This plate is the foot of a wafer-cassette elevator and ties it to the host machine. Positions are (x, y) in mm: x from the middle, y back from the front cover's face.

- Host: 6 mm dowels (±90, 120); M6 bolts (±90, 136) and (±40, −13.5), reached from above with the covers on.
- Column: 6 mm pins (±51, 78.5), standing out 8 mm; M5 threads (±38, 78.5) and (±64, 78.5/100/128).
- Motor stand: M4 screws (±44, 1.5/34.5).
- Lift bumpers: M4 studs (±60, 52.5), each taking (530 + 105) / 2 = 318 N at a stall.
- Motor-bay liner: M3 (±76, 14/32). Earth lug: M3 (−60, 26).
- Front cover, 205 mm inside: M3 through its sides, y 36 and 79, 7 mm up.
- Board bracket, 114 mm inside: M3 through its sides, y −14 and −3, 6 mm up.

Mass up to 1.2 kg. Wiped with isopropanol. 150 a year.

Everything on the elevator takes its position from this plate, so the host's and the column's dowel holes are reamed in one set-up. The column's pins enter one round hole and one slot with 1 mm of play, so their pitch need not match exactly.

I mill it from 6061-T6, 12 mm thick, and anodise it for the wiping. It weighs about 1 kg; steel would come to nearly 3 kg. The earth lug's seat and thread are masked to stay conductive. The dowel holes and the slot are masked to keep their size: a 10 µm film would close them by about 10 µm. The host's holes are H7, which allows only 12 µm in all; the column's hole and slot are 6.02 mm wide and clear an m6 pin by as little as 8 µm.

The column's screws enter from below. Their 5 mm heads sit in 6 mm counterbores, so the plate lies flat on the host, and 6 mm of metal remains under each head.

The main area is 205 mm wide to fill the cover. A 114 mm tongue runs to 20 mm in front of the cover and carries the two front host bolts where a key reaches them. Its inside corners have a 5.5 mm radius, which a 10 mm cutter can follow.

The model, in build123d:

```python
"""Base plate."""

import math
from typing import NamedTuple
from build123d import *

UP, DOWN, LEFT, RIGHT, FRONT, BACK = (0, 0, 1), (0, 0, -1), (-1, 0, 0), (1, 0, 0), (0, -1, 0), (0, 1, 0)
SIDES = (-1, 1)
ON = (Align.CENTER, Align.CENTER, Align.MIN)
PITCH = {3: 0.5, 4: 0.7, 5: 0.8, 6: 1, 8: 1.25}
CLEARANCE = {3: 3.4, 4: 4.5, 5: 5.5, 6: 6.6}
COUNTERBORE = {3: 6.5, 4: 8, 5: 10, 6: 11}
WASHER = {3: (7, 3.2, 0.5), 4: (9, 4.3, 0.8), 5: (10, 5.3, 1)}  # ISO 7089: outside, bore, thickness
toothed_t = 0.4
stroke = 260
thin_sheet, sheet = 1, 1.5
corner_r = 2
wide_r = 3
inside_r = 5.5  # inside corners of the milled plates
close_fit = 0.02
dowel_slot = 1
base_w, base_t = 205, 12
base_front, base_back = 8, 150
prong_out, prong_in, prong_front, notch_front = 57, 29, -20, -7
mount_x, mount_m, mount_dowel_y, mount_dowel_d = 90, 6, 120, 6  # bolts and dowels of the host
mount_holes = [(40, -13.5), (mount_x, 136)]  # before and behind the front cover, where a key reaches them from above
column_y = 71
column_t = 15
column_top = 435
column_back = column_y + column_t
ear_z = 406
column_rib_x, column_rib_t, column_rib_d = 64, 12, 54
column_side, rear_y = column_rib_x + column_rib_t / 2, column_back + column_rib_d
top_plate_t = 12
top_plate_float = 0.8  # each way on its screws, to set the ball screw parallel to the rails
column_mid = column_y + column_t / 2
column_screw_x, column_screw_ys, column_screw_zs = 38, (100, 128), range(40, 401, 120)
top_screw_x, top_screw_y = 45, 120
column_dowel_x = 51
rail_x, block_holes = 77.5, 20
rail_l = 420
rail_z = 14
rail_end = 10
rail_pitch = 25
rail_grip = 3.5
shoulder = 2
rail_y = column_y + shoulder
block_zs = (315, 395)
bumper_m = 4
lower_bumper_x = 60
axis_y = 105
housing_z = 66
housing_h = 21
shim_t = 0.5  # in front of the housing; picked from 0.3 to 0.8 at assembly, to bring the screw's foot under the nut
housing_front = column_back + shim_t
housing_d = 2 * (axis_y - housing_front)
housing_screw_x, housing_grip, housing_dowel_x = 24, 24, 15
cap_t = 4
cap_circle = 29
cap_gap = 0.7  # under the flange, so that the spigot clamps two outer rings that are each 0.25 under size
nut_z = 376
flange_t = 10
flange_circle = 32
nut_bracket_screw_x, nut_bracket_screw_zs = 15, (386, 402)
brake_h = 14
brake_circle = 42
brake_z = column_top + top_plate_t
dust_cap_h = 25
dust_cap_circle = 58
motor_y = 18
stand_w = 78
stand_d = 46
stand_top = 116
motor_plate_t = 5
leg_t = 8
foot_t = 6
leg_x, motor_plate_z = (stand_w - leg_t) / 2, stand_top - motor_plate_t
foot_screw_x, stand_screw_y = 44, 16.5
stand_front = motor_y - stand_d / 2
stand_cover_zs = (34, 100)
liner_screw_x = 76
liner_screw_ys = (14, 32)
neck_h = 11
motor_z = stand_top + neck_h
motor_circle = 22
shaft_block_screw_y = 14
shaft_block_screw_z = 70
well_z = 83
retainer_screw_x = 13
frame_w, frame_t, frame_y, frame_top = 190, 15, 45, 765
frame_back, frame_mid = frame_y + frame_t, frame_y + frame_t / 2
frame_rib_screw_zs = range(355, 736, 95)
shield_x = 67.5
shield_zs = (432, 565, 698)
flag_z = 338
flag_h = 28
flag_screw_zs = (368, 392)
sub_plate_screw_xs = (69, 87)
sub_plate_screw_y = 30
level_r = 114
level_angles = (270, 30, 150)
level_l = 35
level_head = 6.4
pull_sunk = 5  # a pull screw inside each levelling screw draws the platform onto it
seat_floor = 2
platform_t = 8
platform_z = 790
platform_top = platform_z + platform_t
apron_screw_x, apron_screw_ys = 98, (0, 92)
guide_h = 10
h_bar_w = 5
groove_play = 0.05
groove_adjust, guide_adjust = 0.5, 0.75  # each way
guide_front_screw, guide_rear_screw, guide_front_grip = (79, -12), (80, 12), 5
groove_w = h_bar_w + groove_play
centre_screw_x, centre_screw_y, centre_grip = 18, 6, 3.5  # y: from the groove's flank
centre_recess = 1.5
button_x = 35
holder_h = 23
holder_screw_y = 13
sensor_t = 7
sensor_holes = 19
sensor_hole_y = 11.5
beam_x, beam_y = (frame_w + sheet) / 2, 94
limit_trip = 1.5  # the limits trip this far beyond the stroke
home_z, bottom_z = flag_z + flag_h, flag_z - stroke
travel_beams = [(-1, home_z, 0), (1, home_z, limit_trip), (1, bottom_z, -limit_trip)]  # side, height, setting: home, upper limit, lower limit
ledge_t = 5
ledge_screws = (12.5, 20.5)
bar_x = 147
bar_y = 127.5
bar_w = 20
bar_z1 = 762
standoff_zs = (319, 399)
top_block_h = 43
top_block_screw_y = 6
ear_screw_y = 79
skirt_screw_ys, skirt_screw_z = (36, ear_screw_y), 7
rear_cover_zs = (40, 230, 420)
bracket_w = 2 * (prong_out + sheet)
bracket_y = -22
opening_zs = ((33, 93), (115, 187))
bracket_screw_ys = (-14, -3)
amplifier_z = 222.5
amplifier_holes = (-2, 16)
post_y = -14
post_z = 120
post_l = 31.5
post_end = bracket_w / 2 + post_l
p_clip_t = 2
lug_x = -60
lug_y = 26
lug_t = 0.8
table_lug_x, table_lug_y = 8, 146
small_ferrite_d = 19
case_rounding = 0.4
front_ferrite_y = -122
tie_ear_y = 9
tie_ear_t = 2
board_t = 1.6
board_holes = 90
guard_t = 2
pillar_l = 15
board_z = 15  # the height of its feet
board_x, board_reach, board_turn = 4, 55, 39  # reach: from the sill that it lies on to its middle
board_top = board_z + board_t
guard_z = board_top + pillar_l
board_earth = (17, -14)
centre_bars_at = [Pos(0, axis_y + s * groove_w / 2, platform_top) * Rot(Z=90 - 90 * s) for s in SIDES]
earth_at = Pos(lug_x, lug_y, base_t) * Rot(Z=-90)
table_earth_at = Pos(table_lug_x, table_lug_y, platform_z) * Rot(X=180)
bracket_tie_at = Pos(-bracket_w / 2, post_y + tie_ear_y, post_z) * Rot(Y=-90)
bracket_nut_at = bracket_tie_at * Pos(0, -tie_ear_y, -sheet) * Rot(X=180)
sill_z, case_r = opening_zs[0][0], case_rounding * small_ferrite_d
board_run, board_rise = bracket_y - (front_ferrite_y - small_ferrite_d / 2 + case_r), sill_z - (small_ferrite_d - case_r)
board_lean = math.degrees(math.atan2(board_rise, board_run) - math.asin(case_r / math.hypot(board_run, board_rise)))
board_at = Pos(board_x, bracket_y, sill_z) * Rot(X=board_lean) * Pos(0, -board_reach, -board_z) * Rot(Z=board_turn)
board_earth_at = board_at * Pos(*board_earth, board_z) * Rot(X=180)
board_nut_at = board_earth_at * Pos(Z=2 * lug_t + toothed_t)


def facing(point, way):
    """A place whose z axis points along way."""
    return Location(Plane(origin=point, z_dir=way))


def circle_of(y, z, diameter, angles):
    return [(diameter / 2 * math.cos(math.radians(a)), y + diameter / 2 * math.sin(math.radians(a)), z) for a in angles]


def row(way, points):
    return [facing(p, way) for p in points]


def pairs(way, points):
    """Each point and its mirror image across x = 0, the left ones first."""
    return [facing((s * x, y, z), (s * way[0], way[1], way[2])) for s in SIDES for x, y, z in points]


class Screws(NamedTuple):
    """A screwed joint. The places lie on the tapped face and point toward the heads; grip lies under a head, sunk is its counterbore.
    With adjust, the holes let the piece be set so far each way."""
    standard: str
    m: int
    length: int
    places: list
    grip: float
    sunk: float = 0
    adjust: float = 0

    @property
    def clearance(self):
        return self.m + 2 * self.adjust if self.adjust else CLEARANCE[self.m]

    @property
    def heads(self):
        return [place * Pos(Z=self.grip) for place in self.places]


class Dowels(NamedTuple):
    """Two ISO 2338 pins, pressed halfway into blind holes. The places lie on that face and point into the piece that takes them in a hole and a slot."""
    d: int
    length: int
    places: list

    @property
    def depth(self):
        return self.length / 2 + 1


CAP, BUTTON = "ISO4762", "ISO7380"
DIAGONALS = (45, 135, 225, 315)
rail_holes = range(rail_end, rail_l, rail_pitch)
block_pattern = [(u * block_holes / 2, v * block_holes / 2) for u in SIDES for v in SIDES]
board_pattern = [(u * board_holes / 2, v * board_holes / 2) for u in SIDES for v in SIDES]
travel_sensors_at = [Pos(s * beam_x, beam_y, z + setting - sensor_t / 2) for s, z, setting in travel_beams]
lower_bumpers_at = pairs(UP, [(lower_bumper_x, frame_mid, base_t)])
seats_at = [Pos(p) for p in circle_of(axis_y, platform_z, 2 * level_r, level_angles)]
post_at = Pos(bracket_w / 2, post_y, post_z) * Rot(Y=90)
screws = {
    "Column screw": Screws(CAP, 5, 16, pairs(DOWN, [(column_screw_x, column_mid, base_t), *[(column_rib_x, y, base_t) for y in (column_mid, *column_screw_ys)]]), 6, 6),
    "Column rib screw": Screws(CAP, 5, 20, pairs(FRONT, [(column_rib_x, column_back, z) for z in column_screw_zs]), 9, 6),
    "Top plate screw": Screws(CAP, 5, 25, pairs(UP, [(top_screw_x, column_mid, column_top), (column_rib_x, top_screw_y, column_top)]),
                              top_plate_t + WASHER[5][2], adjust=top_plate_float),
    "Rail screw": Screws(CAP, 3, 10, pairs(FRONT, [(rail_x, rail_y, rail_z + z) for z in rail_holes]), rail_grip),
    "Housing screw": Screws(CAP, 6, 35, pairs(BACK, [(housing_screw_x, column_back, housing_z + housing_h / 2)]), housing_grip, shim_t + housing_d - housing_grip),
    "Cap screw": Screws(CAP, 3, 10, row(UP, circle_of(axis_y, housing_z + housing_h, cap_circle, DIAGONALS)), cap_gap + cap_t),
    "Dust cap screw": Screws(CAP, 3, 30, row(UP, circle_of(axis_y, brake_z, dust_cap_circle, DIAGONALS)), dust_cap_h),
    "Ball nut screw": Screws(CAP, 4, 20, row(DOWN, circle_of(axis_y, nut_z, flange_circle, (30, 150, 210, 330))), flange_t),
    "Brake screw": Screws(CAP, 3, 20, row(UP, circle_of(axis_y, brake_z, brake_circle, (30, 150, 270))), brake_h),
    "Foot screw": Screws(CAP, 4, 16, pairs(UP, [(foot_screw_x, motor_y + s * stand_screw_y, base_t) for s in SIDES]), foot_t + WASHER[4][2]),
    "Shaft block screw": Screws(CAP, 4, 12, pairs(RIGHT, [(leg_x - leg_t / 2, motor_y + s * shaft_block_screw_y, shaft_block_screw_z) for s in SIDES]), 3.5, 4.5),
    "Retainer screw": Screws(BUTTON, 3, 8, pairs(UP, [(retainer_screw_x, motor_y, well_z)]), sheet),
    "Motor plate screw": Screws(CAP, 3, 10, pairs(UP, [(leg_x, motor_y + s * stand_screw_y, motor_plate_z) for s in SIDES]), motor_plate_t + WASHER[3][2]),
    "Motor screw": Screws(CAP, 3, 20, row(DOWN, circle_of(motor_y, motor_z, motor_circle, DIAGONALS)), neck_h + motor_plate_t),
    "Stand cover screw": Screws(BUTTON, 3, 6, pairs(FRONT, [(leg_x, stand_front, z) for z in stand_cover_zs]), thin_sheet),
    "Liner screw": Screws(BUTTON, 3, 8, pairs(UP, [(liner_screw_x, y, base_t) for y in liner_screw_ys]), thin_sheet),
    "Guide block screw": Screws(CAP, 3, 14, pairs(FRONT, [(rail_x + u, frame_back, z + v) for z in block_zs for u, v in block_pattern]), 11, 4),
    "Nut bracket screw": Screws(CAP, 4, 20, pairs(FRONT, [(nut_bracket_screw_x, frame_back, z) for z in nut_bracket_screw_zs]), 10.5, 4.5),
    "Frame rib screw": Screws(CAP, 4, 20, pairs(BACK, [(rail_x, frame_y, z) for z in frame_rib_screw_zs]), 10.5, 4.5),
    "Shield screw": Screws(BUTTON, 3, 8, pairs(BACK, [(shield_x, frame_back, z) for z in shield_zs]), thin_sheet),
    "Flag screw": Screws(CAP, 4, 8, pairs(RIGHT, [(frame_w / 2, frame_mid, z) for z in flag_screw_zs]), sheet),
    "Sub-plate screw": Screws(CAP, 5, 16, pairs(UP, [*[(x, frame_mid, frame_top) for x in sub_plate_screw_xs], (rail_x, sub_plate_screw_y, frame_top)]), 6, 6),
    "Pull screw": Screws(CAP, 4, 45, row(DOWN, [at.position for at in seats_at]), seat_floor + level_l + level_head - pull_sunk, pull_sunk),
    "Apron screw": Screws(BUTTON, 4, 8, pairs(DOWN, [(apron_screw_x, y, platform_z) for y in apron_screw_ys]), thin_sheet),
    "Guide front screw": Screws(CAP, 4, 12, pairs(UP, [(*guide_front_screw, platform_top)]), guide_front_grip + WASHER[4][2], adjust=guide_adjust),
    "Guide rear screw": Screws(BUTTON, 4, 18, pairs(UP, [(*guide_rear_screw, platform_top)]), guide_h + WASHER[4][2], adjust=guide_adjust),
    "Centre bar screw": Screws(BUTTON, 3, 12, [at * Pos(s * centre_screw_x, centre_screw_y, -centre_recess) for at in centre_bars_at for s in SIDES],
                               centre_recess + centre_grip + WASHER[3][2], adjust=groove_adjust),
    "Holder screw": Screws(CAP, 3, 20, row(DOWN, [(button_x + s * sensor_holes / 2, axis_y - holder_screw_y, platform_z) for s in SIDES]), 14, holder_h - 14),
    "Presence sensor screw": Screws(CAP, 3, 12, row(DOWN, [(button_x + s * sensor_holes / 2, axis_y + sensor_hole_y, platform_z - holder_h) for s in SIDES]), sensor_t),
    "Travel sensor screw": Screws(CAP, 3, 12, [at * Pos(s * sensor_holes / 2, sensor_hole_y) for at in travel_sensors_at for s in SIDES], sensor_t),
    "Sensor bracket screw": Screws(CAP, 3, 12, [facing((s * column_side, beam_y + sensor_hole_y, z - sensor_t / 2 - drop), (s, 0, 0))
                                                for s, z, _ in travel_beams for drop in ledge_screws], ledge_t),
    "Side bar screw": Screws(CAP, 6, 25, pairs(RIGHT, [(bar_x - bar_w / 2, bar_y, z) for z in standoff_zs]), 13, 7),
    "Top block screw": Screws(CAP, 4, 40, pairs(UP, [(bar_x, bar_y + s * top_block_screw_y, bar_z1) for s in SIDES]), 30, top_block_h - 30),
    "Front cover screw": Screws(BUTTON, 3, 8, pairs(RIGHT, [(base_w / 2, ear_screw_y, ear_z), *[(base_w / 2, y, skirt_screw_z) for y in skirt_screw_ys]]), sheet),
    "Rear cover screw": Screws(BUTTON, 3, 6, pairs(BACK, [(column_rib_x, rear_y, z) for z in rear_cover_zs]), thin_sheet),
    "Board bracket screw": Screws(CAP, 3, 8, pairs(RIGHT, [(prong_out, y, base_t / 2) for y in bracket_screw_ys]), sheet),
    "Amplifier screw": Screws(BUTTON, 3, 8, row(BACK, [(x, bracket_y, amplifier_z) for x in amplifier_holes]), sheet),
    "Cord post screw": Screws(BUTTON, 3, 8, row(LEFT, [post_at.position]), sheet),
    "Cord clip screw": Screws(BUTTON, 3, 8, row(RIGHT, [(post_end, post_y, post_z)]), p_clip_t),
    "Bracket tie screw": Screws(BUTTON, 3, 8, [bracket_nut_at * Rot(X=180)], sheet + tie_ear_t),
    "Earth screw": Screws(CAP, 3, 8, [earth_at], toothed_t + lug_t),  # its seat and thread are masked in anodising
    "Table earth screw": Screws(CAP, 3, 8, [table_earth_at], toothed_t + lug_t),  # masked likewise
    "Board earth screw": Screws(BUTTON, 3, 8, [board_nut_at * Rot(X=180)], board_t + 2 * lug_t + toothed_t),
    "Board screw": Screws(BUTTON, 3, 6, [board_at * Pos(x, y) * Rot(X=180) for x, y in board_pattern], 0),  # kept in its feet while the board is off the bracket
    "Guard screw": Screws(BUTTON, 3, 6, [board_at * Pos(x, y, guard_z) for x, y in board_pattern], guard_t),
}
dowels = {
    "Column dowel": Dowels(6, 16, pairs(DOWN, [(column_dowel_x, column_mid, base_t)])),
    "Housing dowel": Dowels(6, 16, pairs(FRONT, [(housing_dowel_x, housing_front, housing_z + housing_h / 2)])),
    "Sub-plate dowel": Dowels(4, 16, pairs(UP, [(sum(sub_plate_screw_xs) / 2, frame_mid, frame_top)])),
}


def span(u0, u1, v0, v1, radius=0, mode=Mode.ADD):
    """A rectangle between four edges, in the open sketch."""
    with Locations(((u0 + u1) / 2, (v0 + v1) / 2)):
        if radius:
            RectangleRounded(abs(u1 - u0), abs(v1 - v0), radius, mode=mode)
        else:
            Rectangle(abs(u1 - u0), abs(v1 - v0), mode=mode)


def centred(width, v0, v1, radius=0, mode=Mode.ADD):
    span(-width / 2, width / 2, v0, v1, radius, mode)


def rod(diameter, z0, z1, mode=Mode.ADD):
    with Locations((0, 0, z0)):
        Cylinder(diameter / 2, z1 - z0, align=ON, mode=mode)


def bore(diameter, z0, z1):
    rod(diameter, z0, z1, Mode.SUBTRACT)


def thread_depth(m, engaged):
    return math.ceil(engaged + 1.5 * PITCH[m])


def tap(m, engaged):
    """A blind tapped hole down from the current place, drilled three pitches past its thread."""
    depth = thread_depth(m, engaged)
    bore(m, -depth, 0)
    bore(round(m - PITCH[m], 1), -depth - 3 * PITCH[m], -depth)


def tapped_holes(at, *joints, through=0):
    """The threads of those joints, in a piece that stands at at."""
    for joint in map(screws.get, joints):
        with Locations([at.inverse() * place for place in joint.places]):
            if through:
                bore(joint.m, -through, 0)
            else:
                tap(joint.m, joint.length - joint.grip)


def clear_holes(at, *joints):
    """The clearance holes and counterbores of those joints, in a piece that stands at at."""
    for joint in map(screws.get, joints):
        with Locations([at.inverse() * place for place in joint.places]):
            bore(joint.clearance, 0, joint.grip)
            if joint.sunk:
                bore(COUNTERBORE[joint.m], joint.grip, joint.grip + joint.sunk)


def slot(width, play, z0, z1, turn=0):
    """A hole at the current place, drawn out along x, or at turn to it, by play in all."""
    with BuildSketch(Plane.XY.offset(z0), mode=Mode.PRIVATE) as section:
        SlotCenterToCenter(play, width, rotation=turn)
    add(extrude(section.sketch, z1 - z0, mode=Mode.PRIVATE), mode=Mode.SUBTRACT)


def hole_and_slot(at, name, through):
    """A sliding fit for two dowels; the slot points at the hole, so that their pitch need not agree."""
    joint = dowels[name]
    first, second = (at.inverse() * place for place in joint.places)
    with Locations(first):
        bore(joint.d + close_fit, 0, through)
    with Locations(Plane(second.position, x_dir=second.position - first.position, z_dir=second.z_axis.direction)):
        slot(joint.d + close_fit, dowel_slot, 0, through)


def corners(builder, *places):
    """The sketch's corners at those (u, v), on both sides of u = 0."""
    return [c for c in builder.vertices() if any(abs(abs(c.X) - u) < 1e-4 and abs(c.Y - v) < 1e-4 for u, v in places)]


with BuildPart() as part:
    with BuildSketch() as outline:
        centred(base_w, base_front, base_back, wide_r)
        centred(2 * prong_out, prong_front, base_front)
        centred(2 * prong_in, prong_front, notch_front, mode=Mode.SUBTRACT)
        fillet(corners(outline, (prong_out, base_front), (prong_in, notch_front)), inside_r)
        fillet(corners(outline, (prong_out, prong_front), (prong_in, prong_front)), corner_r)
        with Locations([(s * x, y) for s in SIDES for x, y in mount_holes]):
            Circle(CLEARANCE[mount_m] / 2, mode=Mode.SUBTRACT)
        with Locations([(s * mount_x, mount_dowel_y) for s in SIDES]):
            Circle(mount_dowel_d / 2, mode=Mode.SUBTRACT)  # H7
    extrude(amount=base_t)
    clear_holes(Pos(), "Column screw")
    hole_and_slot(Pos(), "Column dowel", base_t)
    tapped_holes(Pos(), "Foot screw", "Liner screw", "Earth screw", through=base_t)
    tapped_holes(Pos(), "Front cover screw", "Board bracket screw")
    with Locations(lower_bumpers_at):
        bore(bumper_m, -base_t, 0)

result = part.part
```
